- Keeps a loose lead or a bent terminal from touching the earthed back wall inside a 230 V power unit.
- Datum: x from the wall's mid-length, z up from the unit's underside (mm).
- The wall is painted steel, flat from z 3.6 to 41.2, and 435 long inside.
- Live terminals face it between x -194 and 185, z 19 and 39.
- An earth stud stands in the wall at x -21, z 14. Its toothed washer, 10 across and 0.6 thick, must bite on bare metal. A ring terminal lies on that washer and runs off toward +x.
- Air inside may reach 60 °C. The material mustn't feed a fire.
- One per unit, 4,000 a year.

Film is enough here, since nothing presses on it. I take polycarbonate, V0 grade, with an adhesive back, cut on a steel-rule die. It is 0.25 mm thick, because of the ring terminal (see below), and must be rated V0 at that thickness.

At 400 x 35 mm, centred at z 22.5, it runs from z 5 to 40. That covers every live terminal and stays on the flat between the wall's bends, where the adhesive holds. Corners are rounded to 3 mm, so that they don't lift easily.

A 12 mm hole clears the earth washer by 1 mm all round. The film's thickness matters there too: the ring terminal lies 0.6 mm off the bare metal, on its washer, and runs out over the film. With about 0.08 mm of paint and 0.05 mm of adhesive under it, the film's top is 0.38 mm off the metal, and the terminal clears it by 0.22 mm. A film of 0.5 mm would come to 0.63 mm, foul the terminal by 0.03 mm and perhaps lift it off its seat.

CAD program (FreeCAD, mm):

```python
"""Liner. The origin is the film's middle, on the wall, at the brief's x 0 and z 22.5.

Here x runs as in the brief, y up the wall and z into the unit; the adhesive is on z = 0.
"""

import FreeCAD as App
import Part
from FreeCAD import Vector

STRAP_X, STRAP_Z = -21, 14  # stud in the back for the cover's earth lead
LINER_L, LINER_H, LINER_T, LINER_R, LINER_HOLE, LINER_Z = 400, 35, 0.25, 3, 12, 22.5  # thin, so that the lead's ring terminal passes over it

liner = Part.makeBox(LINER_L, LINER_H, LINER_T, Vector(-LINER_L / 2, -LINER_H / 2, 0))
upright = [e for e in liner.Edges if abs(e.tangentAt(e.FirstParameter).z) > 0.99]
liner = liner.makeFillet(LINER_R, upright)
liner = liner.cut(Part.makeCylinder(LINER_HOLE / 2, LINER_T, Vector(STRAP_X, STRAP_Z - LINER_Z, 0)))

result = liner
Part.show(result)
```
